- Job: pass the end-stop force of a robot's base axis from a swinging pin to fixed pads, and move along with the pin first, so that the axis gains angle.
- It slides in a milled way in an iron base: 36.4 wide, 160 long, corners of radius 6. Heights count from the way's floor.
- A polyurethane pad fills each end of the way. The pads' faces stand 68 either side of the middle, and the slider must travel 33 each way.
- A steel keeper plate lies over the way from 11 to 16. Its window is 25 wide and 98 long.
- The pin is 32 round and leans 15° along the travel. Its end hangs 18 to 26 above the floor.
- Free height: 60.
- In a crash the pin bends at about 55 kN, along the travel. The slider must survive.
- Greased, dusty hall. 1,500 a year.

The keeper must hold the slider down while the pin still reaches it, so the part is a flat foot with a post.

The foot is 36 x 70, which leaves 33 of travel to each pad. It is 10.7 thick, so it runs with 0.3 under the keeper. The post is 24 x 20, passes the 25 window and ends 38 above the floor, well above the pin's end.

On one side the leaning pin meets the post's top edge, 27.3 above the foot. There 55 kN makes 1.5 kNm. With the whole section yielding, 24 × 20²/4 = 2,400 mm³ carries that at 626 MPa. Mild steel would fold; quenched and tempered 42CrMo4 just holds.

It is milled from bar in two set-ups: post and foot from above, then a 1 mm grease pocket in the underside. Blackening keeps rust off without adding thickness to the sliding fit.

The model, in CadQuery:

```python
"""Stop slider. The way's floor lies at z = 168, and the slider travels along y."""

import cadquery as cq

SLIDER_FLOOR = 168
SLIDER_TOP = 206
KEEPER_SEAT = 179
SLIDER_FOOT = (36, 70, 6)
SLIDER_POST = (24, 20, 2)
GREASE_POCKET = (20, 50, 8)


def prism(start, end, size):
    """An upright block of size (width, length, corner radius)."""
    w, h, r = size
    return cq.Workplane("XY", origin=(0, 0, start)).rect(w, h).extrude(end - start).edges("|Z").fillet(r)


foot = prism(SLIDER_FLOOR, KEEPER_SEAT - 0.3, SLIDER_FOOT)
post = prism(KEEPER_SEAT - 0.3, SLIDER_TOP, SLIDER_POST)
grease_pocket = prism(SLIDER_FLOOR, SLIDER_FLOOR + 1, GREASE_POCKET)

result = foot.union(post).cut(grease_pocket)
```
